Behind the android's right knee a dark inner cover shows in the gap between shin and thigh. The leg does not bend, and the cover carries only itself and the odd knock.

Datum: the floor under the robot's middle; x to her right, y forward, z up.

It sits on a steel leg tube, 35 mm in diameter with a 6 mm wall, whose axis runs straight from (203, -46, 200) to (134, -16, 610). The tube has a 6.5 mm hole in its back at (142, -37, 566).

A front half closes against it at the tube's axis and takes two 16 mm thread-forming screws, size 2.9, 24 mm to either side of the axis at z 565. They come from behind, with heads 6 mm behind the axis.

The shin cover's inside at z 520 spans x 106 to 194 and reaches back to y -71. The thigh cover's inside at z 630 spans x 91 to 184 and reaches back to y -65. The rear gap between them runs from about z 540 to 570. Forty a year.

The cover has to find its own height and turn on a smooth, leaning tube. PA12 from the powder printer lets me build the clamp into the shell, so there are no brackets and no mould; it is then smoothed and painted black.

The shell is 3 mm thick and runs from z 522 to 655, so it reaches well inside both neighbours and neither its top nor its bottom edge shows in the gap. It goes back to about y -59.

Inside, half a saddle, 60 mm wide and 12 mm high, fits round the tube. A 3 mm rib ties it to the shell. The half stops 0.8 mm short of the axis plane, so with its partner 1.6 mm stays open and the two screws grip the tube, not each other. Their heads sit in 7 mm wells, which run out through the shell's back. The mouths of these wells and the 1.6 mm seam at each side do show in the gap.

A 6.3 mm peg enters the tube's hole by 4 mm. It sets the height and the turn before the screws are tightened.

The model, in build123d:

```python
"""Right knee back."""

import math
from bisect import bisect
from functools import cache
from itertools import accumulate
from build123d import *

X, Y, Z = Vector(1, 0, 0), Vector(0, 1, 0), Vector(0, 0, 1)
CUT, KEEP = Mode.SUBTRACT, Mode.INTERSECT
FAR = 600


def sin(degrees):
    return math.sin(math.radians(degrees))


def cos(degrees):
    return math.cos(math.radians(degrees))


WALL = 3  # printed shells
SEAM = 1.6  # gap between two shells
CLEAR = {2: 2.4, 2.2: 2.6, 2.5: 2.9, 2.9: 3.4, 3: 3.4, 4: 4.5, 5: 5.5, 6: 6.6, 8: 9}  # screw: its clearance hole
SINK = {2: 4.5, 2.2: 5.2, 2.5: 5.5, 2.9: 7, 3: 6.5, 4: 8, 6: 11}  # screw: its counterbore
PILOT = {2.2: 1.7, 2.9: 2.3}  # thread-forming screws in nylon
ANKLE = (203, 46)
HIP_X = 134
HIP_Y = 16
ANKLE_SEAM = [(-60, 166), (22, 160), (50, 136), (62, 124), (130, 122)]
SHIN_ROWS = [(112, 171, 235, 7, 87, 2.3), (168, 173, 233, 13, 80, 2.2), (215, 170, 230, 13, 79, 2.2), (295, 155, 223, 6, 82, (2, 2.2)), (385, 134, 220, -14, 88, (1.8, 2.3)),
             (455, 116, 210, -32, 85, (1.75, 2.4)), (520, 103, 197, -51, 74, (1.8, 2.6)), (576, 97, 191, -64, 66, (1.9, 2.6))]
SHIN_TOP = [(-120, 570), (-40, 564), (20, 541), (34, 547), (120, 535)]
KNEE_ROWS = [(522, 114, 180, -18, 56, 2.4), (545, 106, 183, -32, 59, 2.6), (580, 103, 181, -40, 58, (2.2, 2.6)), (615, 100, 178, -40, 57, (2.2, 2.6)), (655, 99, 174, -30, 57, 2.4)]
KNEECAP, KNEECAP_RISE = [(132, 574), (150, 574), (155, 624), (123, 624)], 3  # x, z
THIGH_ROWS = [(562, 95, 188, -42, 66, 2.5), (630, 88, 187, -47, 68, 2.4), (700, 76, 189, -54, 75, 2.3), (770, 63, 191, -62, 84, 2.3), (840, 52, 193, -68, 93, 2.3),
              (900, 48, 194, -71, 98, 2.3), (985, 52, 188, -70, 99, 2.3)]
THIGH_BOTTOM = [(-120, 634), (-28, 628), (6, 596), (28, 574), (120, 568)]
HIP_SEAM = [(40, 984), (76, 972), (114, 938), (152, 908), (182, 896), (260, 894)]  # x, z
WAIST_ROOM = [(0, 830), (42, 830), (72, 862), (96, 920), (108, 985), (111, 1010), (111, 1200), (0, 1200)]  # r, z: what the turning pelvis sweeps
TUBE_D = 35
TUBE_Z = (116, 200, 610, 1061)  # foot, the two bends, hip
PEG_D = 6.3
SADDLES = {"knee": (565,), "shin": (350, 480), "thigh": (700, 850)}
SADDLE_SCREWS = [(-24, 6, 0), (24, 6, 0)]
KNEE_FACET = ((144, -57, 538), (0, -1, 0.12))
THIGH_LINE = [(92, 640), (100, 690), (108, 740), (108, 790), (100, 835), (90, 870)]
SIDE_SEAM = (6, 1.5)  # width and depth of the channel down the outside of thigh and shin


def facing(at, way, x=None):
    """A place whose z axis points along way."""
    way = Vector(way).normalized()
    return Plane(Vector(at), x or (X - way * way.X if abs(way.X) < 0.9 else Y - way * way.Y), way).location


def peg(at, way, d, length):
    return Solid.make_cylinder(d / 2, length, Plane(Vector(at), z_dir=Vector(way)))


def bore(spots, way, d, depth):
    """Holes that run from each spot along way."""
    add([peg(at, way, d, depth) for at in spots], mode=CUT)


def prism(axis, points, span=(-FAR, FAR), radius=0):
    """An outline drawn out along "x" (points are y, z), "y" (x, z) or "z" (x, y)."""
    plane, way = {"x": (Plane.YZ, X), "y": (Plane.XZ, Y), "z": (Plane.XY, Z)}[axis]
    face = Face(Wire.make_polygon([plane.from_local_coords(p) + way * span[0] for p in points]))
    return Solid.extrude(face.fillet_2d(radius, face.vertices()) if radius else face, way * (span[1] - span[0]))


def turned(profile):
    """The revolved solid of a closed (r, z) outline."""
    return Solid.revolve(Face(Wire.make_polygon([(r, 0, z) for r, z in profile])), 360, Axis.Z)


def through(table, at):
    """A smooth curve through the rows of table, by their first number, that never overshoots them."""
    k = min(max(bisect([r[0] for r in table], at) - 1, 0), len(table) - 2)
    rate = lambda i: [(v - u) / (table[i + 1][0] - table[i][0]) for u, v in zip(table[i], table[i + 1])]
    slope = lambda i: [2 * p * q / (p + q) if p * q > 0 else 0 for p, q in zip(rate(max(i - 1, 0)), rate(min(i, len(table) - 2)))]
    h = table[k + 1][0] - table[k][0]
    t = min(max((at - table[k][0]) / h, 0), 1)
    return [(1 + 2 * t) * (1 - t) ** 2 * a + t * (1 - t) ** 2 * h * p + t * t * (3 - 2 * t) * b + t * t * (t - 1) * h * q
            for a, b, p, q in zip(table[k], table[k + 1], slope(k), slope(k + 1))][1:]


def section(z, x0, x1, y0, y1, n_front, n_back, mid, count, crowd):
    """Points round a full oval at height z; crowd sets them closer at the front."""
    fine = []
    for k in range(361):
        n, depth = (n_back, y1 - mid) if cos(k) > 0 else (n_front, y0 - mid)
        fine.append(Vector((x0 + x1) / 2 - (x1 - x0) / 2 * math.copysign(abs(sin(k)) ** (2 / n), sin(k)), mid + depth * abs(cos(k)) ** (2 / n), z))
    run = [0, *accumulate((b - a).length for a, b in zip(fine, fine[1:]))]
    shares = [(k + 0.5) / count for k in range(count)]
    spots = [(bisect(run, s := run[-1] * (t + crowd * sin(360 * t) / math.tau)) - 1, s) for t in shares]
    return [fine[i] + (fine[i + 1] - fine[i]) * ((s - run[i]) / (run[i + 1] - run[i])) for i, s in spots]


def lofted(rings):
    return Solid.make_loft([Wire([Edge.make_spline(r, periodic=True, parameters=list(range(len(r) + 1)))]) for r in rings])


def hull(rows, wall=0.0, relief=None, count=20, levels=18, crowd=0.0, ends=(-1, -1), pace=lambda z: 1):
    """A smooth solid along z through rows (z, x0, x1, y0, y1, fullness or (front, back), widest y).
    With wall it is the room inside, which stops short of each end by ends. relief moves the surface's points; pace(z) sets the sections closer."""
    rows = [(*r[:5], *(r[5] if isinstance(r[5], tuple) else (r[5], r[5])), r[6] if len(r) > 6 else (r[3] + r[4]) / 2) for r in rows]
    if wall:
        near = [(rows[max(k - 1, 0)], rows[min(k + 1, len(rows) - 1)]) for k in range(len(rows))]
        inward = lambda k, i: wall * min(math.hypot(1, (near[k][1][i] - near[k][0][i]) / (near[k][1][0] - near[k][0][0])), 2.5) * (1 if i % 2 else -1)
        rows = [(r[0], *(r[i] + inward(k, i) for i in range(1, 5)), *r[5:]) for k, r in enumerate(rows)]
        rows[0], rows[-1] = (rows[0][0] + ends[0], *rows[0][1:]), (rows[-1][0] - ends[1], *rows[-1][1:])
    steps = [math.hypot(b[0] - a[0], max(abs(v - u) for u, v in zip(a[1:5], b[1:5]))) * pace((a[0] + b[0]) / 2) for a, b in zip(rows, rows[1:])]
    table = [(s, *r) for s, r in zip([0, *accumulate(steps)], rows)]
    rings = [section(*through(table, table[-1][0] * k / (levels - 1)), count, crowd) for k in range(levels)]
    return lofted([[relief(p) for p in r] for r in rings] if relief else rings)


def beyond(line, axis, way=1, gap=0.0):
    """All that lies above (1) or below (-1) a line of (across, z) points seen along axis."""
    return prism(axis, [*((u, z - way * gap) for u, z in line), (line[-1][0], way * 3000), (line[0][0], way * 3000)])


def strip(line, wide):
    """The outline of a narrow seam along a line."""
    return [*((u - wide / 2, z) for u, z in line), *((u + wide / 2, z) for u, z in reversed(line))]


def wells(seats, way, d):
    """Screw holes in a printed piece: the head bears at each seat, and the screw points along way."""
    bore(seats, way, CLEAR[d], 14)
    bore(seats, -Vector(way), SINK[d], 90)


def tube_at(z):
    """The frame of the left leg tube at a height."""
    low, high = Vector(*ANKLE, TUBE_Z[1]), Vector(HIP_X, HIP_Y, TUBE_Z[2])
    return facing(low + (high - low) * ((z - low.Z) / (high.Z - low.Z)), high - low) if z < high.Z else Pos(HIP_X, HIP_Y, z)


@cache
def leg_shell(limb):
    """A leg's shell before it is parted, with the saddles that grip the tube."""
    rows = {"shin": SHIN_ROWS, "knee": KNEE_ROWS, "thigh": THIGH_ROWS}[limb]
    outer, room = hull(rows), hull(rows, WALL)
    if limb == "shin":
        outer, room = (s.split(Plane(KNEE_FACET[0], z_dir=KNEE_FACET[1]).offset(-w), Keep.BOTTOM) for s, w in ((outer, 0), (room, WALL)))
    with BuildPart() as saddles:
        with Locations(*map(tube_at, SADDLES[limb])):
            Box(60, 42, 12)
            Box(WALL, 240, 12)
    with BuildPart() as shell:
        add(outer)
        add(room - saddles.part, mode=CUT)
        with Locations(*map(tube_at, SADDLES[limb])):
            Cylinder(TUBE_D / 2, 14, mode=CUT)
        if limb != "knee":
            add(Solid.make_box(200, SIDE_SEAM[0], 1200, Plane(tube_at(SADDLES[limb][0]) * Pos(0, -SIDE_SEAM[0] / 2, -600))) - hull(rows, SIDE_SEAM[1]), mode=CUT)
        if limb == "knee":
            add((prism("y", KNEECAP, (-200, 0), 4) & hull(rows, -KNEECAP_RISE)) - hull(rows, WALL / 2))
        if limb == "shin":
            add([beyond(SHIN_TOP, "x"), beyond(ANKLE_SEAM, "x", -1, SEAM)], mode=CUT)
        if limb == "thigh":
            add([beyond(THIGH_BOTTOM, "x", -1), beyond(HIP_SEAM, "y"), turned(WAIST_ROOM)], mode=CUT)
            add(prism("y", strip(THIGH_LINE, 3), (-200, 0)) - hull(rows, 1.4), mode=CUT)
    return shell.part


def leg_half(limb, way):
    """The front (-1) or back (1) half of a left leg's shell."""
    with BuildPart() as half:
        add(leg_shell(limb))
        with Locations(tube_at(SADDLES[limb][0]) * Pos(0, way * (SEAM / 2 + 100), 0)):
            Box(400, 200, 1200, mode=KEEP)
        for frame in map(tube_at, SADDLES[limb]):
            seats, inward = [spot(frame, at) for at in SADDLE_SCREWS], heading(frame, -Y)
            wells(seats, inward, 2.9) if way > 0 else bore(seats, inward, PILOT[2.9], 19)
        if way > 0:
            add(peg(spot(frame, (0, TUBE_D / 2 + 1, 0)), inward, PEG_D, 5))
    return half.part


def make_left_knee_back():
    return leg_half("knee", 1)


def spot(frame, at=(0, 0, 0)):
    return [round(v, 3) for v in (frame * Pos(*at)).position]


def heading(frame, way):
    return [round(v, 6) for v in (frame * Pos(*Vector(way).normalized())).position - frame.position]


piece = make_left_knee_back()

with BuildPart() as twin:
    add(piece)
    mirror(about=Plane.XZ, mode=Mode.REPLACE)

result = twin.part
```
